Background: one central rod carries the motor's push down to the crossbar that moves twelve pistons in a pipette. Heights count from the lower face of the lower guide bush, at home.

- Guides: two PTFE-lined bushes, bore 5, each 5 long, at 0 to 5 and 41.2 to 46.2.
- Crossbar below: hub top at -18, with an M3 x 0.5 thread right through its 8 mm.
- Cap above: underside at 49.7, with an M3 x 0.5 stud 5.5 long.
- Travel: 17.5 up, 3.5 down. Both bushes must stay filled throughout.
- Load: 18 N along the axis and a steady tilting moment of 30 N mm. The outer pistons sit 49.5 to each side, so any rocking changes the dose.
- Autoclaved at 121 °C; joints without glue.
- 3,000 a year.

Rocking matters most, so the fit in the bushes comes first. The rod is turned from stainless 303, which cuts cleanly, then ground centreless to 4.97 mm. With a nominal 0.03 mm of play over 46.2 mm, an outer piston could shift by 0.03 mm. The steady moment holds the rod to one side, so even that stays constant.

The body is 67.7 mm long, from the crossbar's hub to the cap. At full lift its lower shoulder is still 0.5 mm below the lower bush; at the bottom its upper end is level with the upper one.

The lower end is an M3 stud, 7.5 mm long, which stays inside the 8 mm hub. A 2.3 mm relief lets it screw home to the shoulder, so its length needs no setting. The upper end is tapped 6.5 mm deep for the cap's 5.5 mm stud. A 0.4 mm lead at the lower edge protects the bush linings.

CAD program (OpenSCAD, mm):

```openscad
// Pushrod. Height 0 is its lower shoulder, which at home lies 18 mm below the lower guide bush, the brief's datum.

$fn = 96;

RUNNING_PLAY = 0.03;
TIP_L = 51;
TIP_GAP = 1;
MANIFOLD_Z = TIP_L + TIP_GAP;
BAR_Z = 43;
BAR_H = 8;
HANDLE_Z = 160;
DROP = HANDLE_Z - MANIFOLD_Z;
PUSHROD_D = 5;
STUD_D = 3;
STUD_PITCH = 0.5;
STUD_RELIEF = [2.3, 1.5];
PUSHROD_STUD = 7.5;
CAP_STUD = 5.5;
PUSHROD_TAP = CAP_STUD + 1;
PUSHROD_DRILL = CAP_STUD + 2.5;
CAP_H = 2;
MAGNET_Z = 12.7;
CAP_Z = MAGNET_Z - CAP_H;
PUSHROD_Z = BAR_Z + BAR_H;
PUSHROD_L = DROP + CAP_Z - PUSHROD_Z;

// A profile of [diameter, height] revolved about z.
module turned(points) {
    rotate_extrude()
        polygon([for (p = points) [p[0] / 2, p[1]]]);
}

// The profile of a threaded stud with its relief, under a shoulder at height 0.
function stud(length) =
    let (root = STUD_RELIEF[0], relief = STUD_RELIEF[1])
    [
        [0, -length],
        [root, -length],
        [STUD_D, (STUD_D - root) / 2 - length],
        [STUD_D, -relief],
        [root, -relief],
        [root, 0]
    ];

d = PUSHROD_D - RUNNING_PLAY;
core = STUD_D - STUD_PITCH;
tapped = PUSHROD_L - PUSHROD_TAP;
drilled = PUSHROD_L - PUSHROD_DRILL;

turned(concat(stud(PUSHROD_STUD), [
    [d - 0.4, 0],
    [d, 0.4],
    [d, PUSHROD_L],
    [STUD_D, PUSHROD_L],
    [STUD_D, tapped],
    [core, tapped],
    [core, drilled],
    [0, drilled - 0.3 * core]
]));
```
